- Post on the right of a plug-in meter: it seats the meter, keeps a control shaft in place and holds one side of a finger shield.
- Datum: x right and y up from the meter's centre, z from the back wall.
- The meter's round flange, 176.5 mm across, rests at z = 123.5.
- A 10 mm shaft runs along x at y = 0, z = 18, in a notch of a moulded block that ends at x = 76.5. The notch takes sideways load but is open toward the wall.
- The shield sits at z = 95 and takes an M4 screw at x = 65.5, y = 0.
- The back wall has an M5 thread at x = 90, y = -11. The box's side is at x = 125.5.
- The shaft's 10 mm handle swings at x = 107.5 and stops 14° above straight out. If the block's own stops give way, this post must catch it, with 150 N pulling 190 mm from the shaft.
- Outdoor box, 15,000 a year.

Four jobs fall close together here, so I fold them into one 2.5 mm stamping, zinc plated.

The post is a channel 46 mm wide. At the top its edge bends inward on both sides, roughly along an 80 mm radius. The meter's flange then rests on about 80 mm of edge, some 8 mm inside its rim.

The shaft's slot is 10.3 mm high but 14.3 mm long. It keeps the shaft from dropping out of the notch and leaves sideways load to the block.

The shield's tab is bent out of a window in the post. A drawn collar gives its M4 thread 4.1 mm of length, where the sheet alone has 2.5.

An arm on the right carries the safety stop, 0.8 mm beyond the raised handle, so the block's stops act first. If they fail, the stop takes 150 x 190 / 34 = 840 N. The arm is narrowest, 28 mm, some 15 mm short of that force: 840 x 15 / (28 x 2.5² / 6) = 430 MPa, and twist adds to it. A mild steel arm would fold there, so I chose S355. That yields at 355 MPa, so it stays bent too, and a post that has caught the handle must be replaced; the stop is still to be tested.

CAD program (build123d, mm):

```python
"""Right support."""

from math import cos, radians, tan
from build123d import *

M4_COLLAR = 1.6
SHAFT_D = 10
SHAFT_Z = 18
LEVER_LEAN = 29
TRAVEL = 75
PLAY = 0.3
SUPPORT_X, SUPPORT_T, SUPPORT_R, SUPPORT_W, SUPPORT_TOP = 77, 2.5, 4, 46, 123.5
FLANGE_X, FLANGE_Z, STOP_X, STOP_Z = 89.5, (9.5, 96), (97, 118), 50
SUPPORT_SCREWS = [(-107.5, 0), (-93, 0), (90, -11)]
SHIELD_SEAT = 95
SHIELD_SCREW_X = 65.5
UNDER_Z = (Align.CENTER, Align.CENTER, Align.MAX)


def strip(points, thickness, radius=None):
    """Section of bent sheet along a centre line, with this inside radius."""
    line, radius = [Vector(p) for p in points], radius or thickness
    normals = [Vector(a.Y - b.Y, b.X - a.X).normalized() for a, b in zip(line, line[1:])]
    mitres = [(a + b) * (thickness / 2 / (1 + a.dot(b))) for a, b in zip(normals[:1] + normals, normals + normals[-1:])]
    left, right = ([p + m * side for p, m in zip(line, mitres)] for side in (1, -1))
    with BuildSketch(mode=Mode.PRIVATE) as section:
        Polygon(*right, *reversed(left), align=None)
        for i in range(1, len(line) - 1):
            inner, outer = (left, right) if normals[i - 1].cross(normals[i]).Z > 0 else (right, left)
            fillet(section.vertices().sort_by_distance(inner[i])[0], radius)
            fillet(section.vertices().sort_by_distance(outer[i])[0], radius + thickness)
    return section.sketch


def area(x0, x1, y0, y1, radius=0):
    """A rectangle between these limits."""
    return outline([(x0, y0), (x1, y0), (x1, y1), (x0, y1)], radius)


def outline(points, radius=0):
    """A polygon with rounded corners."""
    with BuildSketch(mode=Mode.PRIVATE) as face:
        Polygon(*points, align=None)
        if radius:
            fillet(face.vertices(), radius)
    return face.sketch


def pad(face, axis, start, end, mode=Mode.ADD, taper=0):
    """Arguments to extrude a face along an axis; it is drawn in y-z, x-z or x-y."""
    plane, sign = {"x": (Plane.YZ, 1), "y": (Plane.XZ, -1), "z": (Plane.XY, 1)}[axis]
    return dict(to_extrude=plane.offset(sign * start) * face, amount=sign * (end - start), mode=mode, taper=taper)


def cut(face, axis, start, end, taper=0):
    return pad(face, axis, start, end, Mode.SUBTRACT, taper)


def support(foot_w, foot_end, holes):
    """Meter seat, shaft keeper and shield post, drawn on the right of the block."""
    t, r, x, y = SUPPORT_T, SUPPORT_R, SUPPORT_X + SUPPORT_T / 2, (SUPPORT_W - SUPPORT_T) / 2
    neck, wing, shoulder = 16, Vector(23, 0).rotate(Axis.Z, 112), FLANGE_Z[1]
    with BuildPart() as post:
        extrude(**pad(strip([(FLANGE_X, -y), (x, -y), (x, y), (FLANGE_X, y)], t, r), "z", *FLANGE_Z))
        extrude(**cut(outline([(FLANGE_X, 66), (FLANGE_X, shoulder), (FLANGE_X - 3.5, shoulder)]), "y", -SUPPORT_W, SUPPORT_W))
        extrude(**pad(area(-neck, neck, shoulder, SUPPORT_TOP), "x", SUPPORT_X, SUPPORT_X + t))
        seat = [(x + wing.X, -neck - 1.2 - wing.Y), (x, -neck - 1.2), (x, neck + 1.2), (x + wing.X, neck + 1.2 + wing.Y)]
        extrude(**pad(strip(seat, t, r), "z", SUPPORT_TOP - 13, SUPPORT_TOP))
        extrude(**cut(area(-8, 8, 68, SHIELD_SEAT + r + t), "x", SUPPORT_X, SUPPORT_X + t))  # the shield's tab comes out of this window
        extrude(**pad(strip([(x, 105), (x, SHIELD_SEAT - t / 2), (SHIELD_SCREW_X - 6, SHIELD_SEAT - t / 2)], t, r), "y", -5.5, 5.5))
        extrude(**pad(strip([(x, 10), (x, t / 2), (foot_end, t / 2)], t, r), "y", -foot_w / 2, foot_w / 2))
        fillet(post.edges().filter_by(Axis.Z).group_by(Axis.X)[-1], 6)
        with Locations(*[(u, v, t) for u, v in holes]):
            Hole(2.75, t)
        with Locations((SHIELD_SCREW_X, 0, SHIELD_SEAT - t)):
            Cylinder((4 + t) / 2, M4_COLLAR, align=UNDER_Z)
            Hole(2)
        with BuildSketch(Plane.YZ.offset(SUPPORT_X)):  # keeps the shaft in the block's notch, which takes the side load
            with Locations((0, SHAFT_Z)):
                SlotCenterToCenter(4, SHAFT_D + PLAY)
        extrude(amount=t, mode=Mode.SUBTRACT)
    return post.part


y, z, over = (SUPPORT_W - SUPPORT_T) / 2, STOP_Z - SUPPORT_T / 2, radians(LEVER_LEAN + TRAVEL - 90)
stop_y = (STOP_Z - SHAFT_Z) * tan(over) + SHAFT_D / 2 / cos(over) + 0.8
arm = [(FLANGE_X, FLANGE_Z[0]), (STOP_X[1], 20), (STOP_X[1], STOP_Z - 9), (STOP_X[0] - SUPPORT_T, STOP_Z - 9), (FLANGE_X, 64)]
base = support(33, 97, SUPPORT_SCREWS[2:])
with BuildPart() as post:
    add(base)
    extrude(**pad(outline(arm), "y", y - SUPPORT_T / 2, y + SUPPORT_T / 2))
    extrude(**pad(strip([(y, 40), (y, z), (stop_y, z)], SUPPORT_T, SUPPORT_R), "x", *STOP_X))  # stands just past the raised lever, behind the block's stops

result = post.part
```
